- Joins the rod of a small hydraulic cylinder to the tine that it drives; 1,500 a year.
- Datum: the axis of the pin through the tine.
- The pin turns in a pressed bush, 4.5 mm outside and 4.2 mm long.
- On the tine, two flat faces 4.6 mm apart stand on either side, each 8.5 mm across.
- The rod is 3.5 mm stainless. Its end face lies 4.6 mm from the pin, with a 2 mm spigot 1.3 mm long beyond it. The joint is permanent.
- It pushes with up to 231 N and pulls with up to 173 N, while the tine turns through 72°.
- Scrap, sand and water reach it.

The tine turns round this piece, so a round end keeps the same clearance at every angle. I turn a ball of 3.5 mm radius with a 3.8 mm neck, and mill two flats 4.2 mm apart. That matches the bush and leaves 0.2 mm to each face of the tine.

It is stainless 304, because it is welded to the stainless rod. A 2 mm socket, 1.5 mm deep, takes the rod's spigot and centres it, with 0.2 mm spare so that the end faces meet. About 0.85 mm of metal remains between the socket and the bush seat.

The 4.5 mm seat is reamed, with a 0.3 mm countersink on one side to start the bush. The section beside the seat is thin because the ball falls away towards the flats. It comes to about 8.6 mm², so a pull of 173 N gives 20 MPa.

The part in OpenSCAD (millimetres):

```openscad
// Rod eye.

$fn = 96;

SIDE_PLAY = 0.2;  // on each side of the eye, to the face of the tine
LEAD = 0.3;  // lead-in chamfer
RIB_GAP = 7.4;
BOSS_FLANGE_T = 1.4;
ROD_SPIGOT_D = 2;
EYE_R = 3.5;
EYE_NECK = 4.6;
EYE_NECK_D = 3.8;
EYE_BUSH_D = 4.5;
EYE_SOCKET = 1.5;
EYE_WIDE = RIB_GAP - 2 * BOSS_FLANGE_T - 2 * SIDE_PLAY;
EPS = 0.01;

module bush_hole() {
    rotate([-90, 0, 0]) {
        cylinder(d = EYE_BUSH_D, h = EYE_WIDE + 2, center = true);
        translate([0, 0, EYE_WIDE / 2 - LEAD])
            cylinder(r1 = EYE_BUSH_D / 2, r2 = EYE_BUSH_D / 2 + LEAD + EPS, h = LEAD + EPS);
    }
}

module eye() {
    difference() {
        intersection() {
            union() {
                sphere(EYE_R);
                translate([0, 0, -EYE_NECK])
                    cylinder(d = EYE_NECK_D, h = EYE_NECK);
            }
            cube([4 * EYE_R, EYE_WIDE, 4 * EYE_R], center = true);
        }
        bush_hole();
        translate([0, 0, -EYE_NECK - EPS])
            cylinder(d = ROD_SPIGOT_D, h = EYE_SOCKET + EPS);
    }
}

eye();
```
